- Drives a robot hand's fingers from a small gearmotor.
- Datum: the palm's outer face, through which the motor's shaft comes out.
- Shaft: 3 mm, with a flat 1 mm from its centre. It ends 9 mm out from the face.
- Driven gear: 30 teeth, module 0.8, 20°, on an axis 19.2 mm away. Its teeth lie between 5.3 and 9.3 mm from the face.
- Two motor screws have heads 3.8 mm across and 2 mm high on the face, each 6.5 mm from the shaft's centre.
- A cover's roof is 10.3 mm from the face.
- Torque here: 0.3 N m rated, 0.54 N m peak.
- Slow, indoor, intermittent running; 60 a year. It must come off the shaft for service.

A centre distance of 19.2 mm at module 0.8 leaves 18 teeth for this pinion. Its tips reach 8 mm radius and would strike the motor's screw heads close to the palm. So the teeth sit at the outer end, level with their partner, and a slim hub goes inward.

That hub is 8 mm in diameter. Between the screw heads there is 4.6 mm of radius, so it passes with 0.6 mm to spare. It is 5 mm long, followed by 4 mm of teeth.

An M3 set screw in the hub bears on the shaft's flat. From the flat to the hub's outside is 3 mm, so a 3 mm screw ends flush. The rim of its outer end turns at 4.3 mm radius, and still clears the motor's screw heads by 0.3 mm.

The bore is round, so the screw alone carries the torque. An M2 would grip with about 330 N at the shaft's surface: 330 × 0.0015 = 0.5 N m, less than the 0.54 N m peak. An M3 grips with about 800 N, or 1.2 N m, and its hole leaves 1 mm of the hub's length on either side.

At peak the teeth carry 0.54/0.0072 = 75 N, or about 76 MPa at the root. Free-cutting brass C360 takes that and turns, hobs and taps cleanly at this size.

The part in CadQuery (millimetres):

```python
"""Hand pinion. z = 0 is the hub's inner end, 0.3 mm out from the palm's outer face; +z points away from the palm."""

import math
import cadquery as cq

LEAD_IN = 0.4
BACKLASH = 0.08
HAND_MODULE = 0.8
HAND_PINION_TEETH = 18
HUB_R, HUB_END = 8 / 2, 5
TIP_R, LENGTH = HAND_MODULE * (HAND_PINION_TEETH + 2) / 2, 9
BORE_R = 3 / 2


def polar(r, angle):
    return r * math.cos(math.radians(angle)), r * math.sin(math.radians(angle))


def flank(module, teeth):
    """Radius and half angle of a 20 degree involute tooth: root, end of the root's blend, half a module inside the pitch circle, pitch circle, half a module outside it, tip."""
    r = module * teeth / 2
    base = r * math.cos(math.radians(20))

    def involute(at):
        a = math.acos(min(base / at, 1))
        return math.tan(a) - a

    def half(at):
        return math.degrees((math.pi * module / 2 - BACKLASH) / 2 / r + involute(r) - involute(at))

    root, foot = r - 1.25 * module, r - 0.95 * module
    return [
        (root, half(foot) + math.degrees(0.2 * module / root)),
        *((at, half(at)) for at in (foot, r - module / 2, r, r + module / 2, r + module)),
    ]


def toothed(side, teeth):
    """The outline of a wheel from one side of a tooth; a tooth stands on +x."""
    root, root_angle = side[0]
    outline = cq.Workplane("XY").moveTo(*polar(root, -root_angle))
    for k in range(teeth):
        rise, fall = ([polar(r, 360 * k / teeth + s * a) for r, a in side] for s in (-1, 1))
        outline = (
            outline.lineTo(*rise[1])
            .spline(rise[2:], includeCurrent=True)
            .lineTo(*fall[-1])
            .spline(fall[-2:0:-1], includeCurrent=True)
            .lineTo(*fall[0])
        )
        if k < teeth - 1:
            outline = outline.lineTo(*polar(root, 360 * (k + 1) / teeth - root_angle))
    return outline.close()


# Half section, with a lead-in on each corner that stands out
blank = (
    cq.Workplane("XZ")
    .polyline([
        (HUB_R - LEAD_IN, 0),
        (HUB_R, LEAD_IN),
        (HUB_R, HUB_END),
        (TIP_R - LEAD_IN, HUB_END),
        (TIP_R, HUB_END + LEAD_IN),
        (TIP_R, LENGTH - LEAD_IN),
        (TIP_R - LEAD_IN, LENGTH),
        (BORE_R + LEAD_IN, LENGTH),
        (BORE_R, LENGTH - LEAD_IN),
        (BORE_R, LEAD_IN),
        (BORE_R + LEAD_IN, 0),
    ])
    .close()
    .revolve(360, (0, 0, 0), (0, 1, 0))
)

teeth = toothed(flank(HAND_MODULE, HAND_PINION_TEETH), HAND_PINION_TEETH).extrude(10, both=True)

# M3, threaded to 0.5 mm past the shaft's flat, so that the screw can bear on it
screw_hole = cq.Workplane("YZ", origin=(4, 0, 2.5)).circle(3 / 2).extrude(-3.5)

result = blank.intersect(teeth).cut(screw_hole)
```
